Where a faucet's handle leaves its sleeve, a ring closes the gap round a moving ball. Datum: the inner web of the sleeve, on its axis; z points out.
- Sleeve: bore 36 mm, mouth at z 8 mm with a lead-in; the ring ends flush with it.
- Ball: radius 13.5 mm, centred at z -1 mm, fitted before the ring. It tilts 12.5 degrees either way and turns about the axis. It is cut off 5 mm in front of its centre, and that rim must stay hidden. A neck 14.2 mm thick rises from it.
- Held by an O-ring 33 x 1.5; it comes out by hand and bears no water pressure.
- In full view, chromed to match the sleeve, wiped with bathroom cleaners.
- Make 8,000 a year.

A small round part with a groove, seen from close by, is best turned: brass CW617N, polished and chromed.

The outside is 35.8 mm, an easy fit in the sleeve. The 33.3 mm groove leaves 1.35 mm for the 1.5 mm cord, a squeeze of only 10 %, so that fingers can pull the ring out.

The hole is 21.8 mm, as the ball is 21.1 mm across at the hole's inner edge. It passes the tilted neck. The rim sets its size: at full tilt it comes to 11.2 mm from the axis, so from straight in front a 22.8 mm hole would show a gap of 0.2 mm beside it. The 21.8 mm hole covers the rim by 0.26 mm. It needs a lip of only 0.6 mm, as the inner edge of a 1.2 mm lip would cut 0.1 mm into the ball.

Inside, the ring opens through a cone to 28 mm, which makes room for the 27 mm ball. The closest point is the inner edge of the 0.6 mm lip, 0.26 mm from the ball.

The model, in CadQuery:

```python
"""Hub cap."""

import cadquery as cq

BREAK = 0.4
SLEEVE_FRONT = 22
WEB_T = 3
HUB_D, HUB_HOLE, HUB_LIP, HUB_ROOM = 35.8, 21.8, 0.6, 28  # the lip covers the ball's rim at full tilt
HUB_GROOVE_D, HUB_GROOVE_W = 33.3, 2  # O-ring 33 x 1.5, greased and lightly squeezed, so that the cap pulls out by hand
CART_X = -10
CART_SHOULDER = 21
SHOULDER_X = CART_X + CART_SHOULDER
HUB_L = SLEEVE_FRONT - SHOULDER_X - WEB_T

r, hole, room, groove = HUB_D / 2, HUB_HOLE / 2, HUB_ROOM / 2, (HUB_L - HUB_GROOVE_W) / 2
hub = (
    cq.Workplane("XZ")
    .polyline([
        (room, 0), (r - BREAK, 0), (r, BREAK), (r, groove),
        (HUB_GROOVE_D / 2, groove), (HUB_GROOVE_D / 2, groove + HUB_GROOVE_W), (r, groove + HUB_GROOVE_W),
        (r, HUB_L - BREAK), (r - BREAK, HUB_L), (hole + BREAK, HUB_L), (hole, HUB_L - BREAK),
        (hole, HUB_L - HUB_LIP), (room, HUB_L - HUB_LIP - room + hole),
    ])
    .close()
    .revolve(360, (0, 0, 0), (0, 1, 0))
)

result = hub
```
